The silencer of a small diesel hangs from its down pipe at one end, and its other end needs tying to the engine so that it doesn't shake the pipe loose. Seen from the engine's front end, along the crankshaft and with its centre as datum, the engine offers M8 threads at (-95, 40) and (-95, -20) mm, and the silencer's lug has M8 threads at (-150, -88) and (-95, -88) mm in the same plane, while the down pipe stands at x = 185 mm. The crankshaft's 120 mm pulley and the alternator's 60 mm one, centred at (-150, 150) mm, take up the first 30 mm in front of that plane. The silencer weighs 3.6 kg, runs some 400 K hotter than the engine and grows lengthwise; 40 engines a year are fitted.

All four threads share one plane, so a flat plate does the job with no fold. It is laser cut from 6 mm stainless 304 and left bare, because paint would burn off beside the silencer.

The outline is a triangle drawn round the bolts with 15 mm radii. Two round 9 mm holes fix it to the engine.

The belt between the two pulleys runs across the upper of these bolts. A 13 mm belt in the middle of the pulleys starts 15 - 6.5 = 8.5 mm from the engine's face, but a hex head on the plate would reach 6 + 5.3 = 11.3 mm, so the two would collide by 2.8 mm. The hole at (-95, 40) is therefore countersunk on the outer face, 90° and 18 mm wide, for a flush M8 screw, which leaves the belt 2.5 mm.

The silencer's far bolt lies 335 mm from the down pipe. Heating by 400 K moves it 335 × 12e-6 × 400 = 1.6 mm. Its two holes are therefore slots along that direction, with 2.25 mm of travel either way from the middle. Without them the growth would bend the pipe or load the lug. Across the slots the bolts still hold the silencer up.

Bolts tightened on the plate itself would stop it sliding. An M8 bolt tightened to 25 N m clamps with about 15 kN, and at a friction of 0.15 the two would hold the plate against 2 × 15 × 0.15 = 4.5 kN, so the growth would still go into the pipe. Each bolt therefore clamps a 6.5 mm long sleeve of 14 × 2.5 mm steel tube under a 24 mm washer, and the plate slides round the sleeve, with 0.5 mm of play under the washer. To take the sleeves both slots are 14.5 mm wide, with 4 mm between their end centres, so they are 18.5 mm long and give (18.5 - 14) / 2 = 2.25 mm of travel. The outline leaves 15 - 9.25 = 5.75 mm of plate beyond their ends.

The part in CadQuery (millimetres):

```python
"""Silencer stay."""

import cadquery as cq

CLEAR = {3: 3.4, 4: 4.5, 5: 5.5, 6: 6.6, 8: 9, 10: 11, 12: 13.5, 16: 17.5}  # ISO 273 medium
SILENCER_STAY_T = 6
STAY_SLOT = 4
SLOT_WIDTH = 14.5  # for the 14 mm sleeves that the silencer's bolts clamp, so that the plate can slide
SINK = 18  # width of the countersink under the belt
STAY_ON_ENGINE = [(-95, z) for z in (40, -20)]
STAY_ON_SILENCER = [(x, -88) for x in (-150, -95)]

(top, middle), (far, near) = STAY_ON_ENGINE, STAY_ON_SILENCER
stay = (
    cq.Workplane("XY")
    .polyline([top, far, near])
    .close()
    .offset2D(15)
    .extrude(SILENCER_STAY_T)
    .faces(">Z")
    .workplane(origin=(0, 0, SILENCER_STAY_T))
    .pushPoints([middle])
    .hole(CLEAR[8])
    .pushPoints([far, near])
    .slot2D(STAY_SLOT + SLOT_WIDTH, SLOT_WIDTH)
    .cutThruAll()
    .pushPoints([top])  # the belt runs across this screw
    .cskHole(CLEAR[8], SINK, 90)
)

result = stay
```
